A zoom lens lies in two half-round seats on a vertical slide. This part closes over the front of each seat and grips the lens, and comes off when the lens is changed.

- Lens barrel: 35 mm diameter, thin-walled aluminium, not to be dented.
- The seat's arm is 60 mm wide and 20 mm high. Its front face lies 0.5 mm behind the lens axis, with M4 threads 24 mm either side of the axis, 10 mm deep.
- A sheet cover passes 54 mm in front of the axis.
- Lens, camera and light weigh 1 kg together. In a crash the slide stops at about 150 m/s², so each seat must hold 75 N along the axis.
- The grip must not depend on an exact barrel size.
- 400 a year.

To grip barrels of slightly different size, the cap must never close on the arm. Its rear face stays 0.5 mm in front of the axis, so with the arm's own 0.5 mm there is a 1 mm gap and the screws always pull on the lens.

The block is 60 x 20 mm like the arm, and 22 mm deep, which leaves 5 mm in front of the barrel. The half bore has the lens's own 35 mm diameter and spreads the grip over the full 20 mm height. Two 4.5 mm holes take M4 x 30 screws, which enter the arm by about 7 mm. Their heads end far short of the sheet cover.

Little force is needed: 500 N in each screw, with a friction of 0.15 on both halves, holds 300 N against the 75 N. So the screws are tightened lightly. It is sawn and milled from 6061 flat bar, tumbled and anodised.

CAD program (FreeCAD, mm):

```python
"""Clamp cap."""

import FreeCAD as App
import Part
from FreeCAD import Vector

BACK = Vector(0, 1, 0)
SIDES = (-1, 1)
CLEAR = {2.5: 2.9, 3: 3.4, 4: 4.5, 5: 5.5, 6: 6.6, 8: 9, 10: 11, 12: 13.5, 16: 17}
LENS_D = 35
CLAMP_W = 60
CLAMP_T = 20
CLAMP_SLIT = 1
CLAMP_CAP = 22
CLAMP_SCREW_X = 24

y_min = -CLAMP_SLIT / 2 - CLAMP_CAP

cap = Part.makeBox(CLAMP_W, CLAMP_CAP, CLAMP_T, Vector(-CLAMP_W / 2, y_min, 0))
lens = Part.makeCylinder(LENS_D / 2, CLAMP_T)
screws = [
    Part.makeCylinder(CLEAR[4] / 2, CLAMP_CAP, Vector(s * CLAMP_SCREW_X, y_min, CLAMP_T / 2), BACK)
    for s in SIDES
]

result = cap.cut([lens] + screws)
Part.show(result)
```
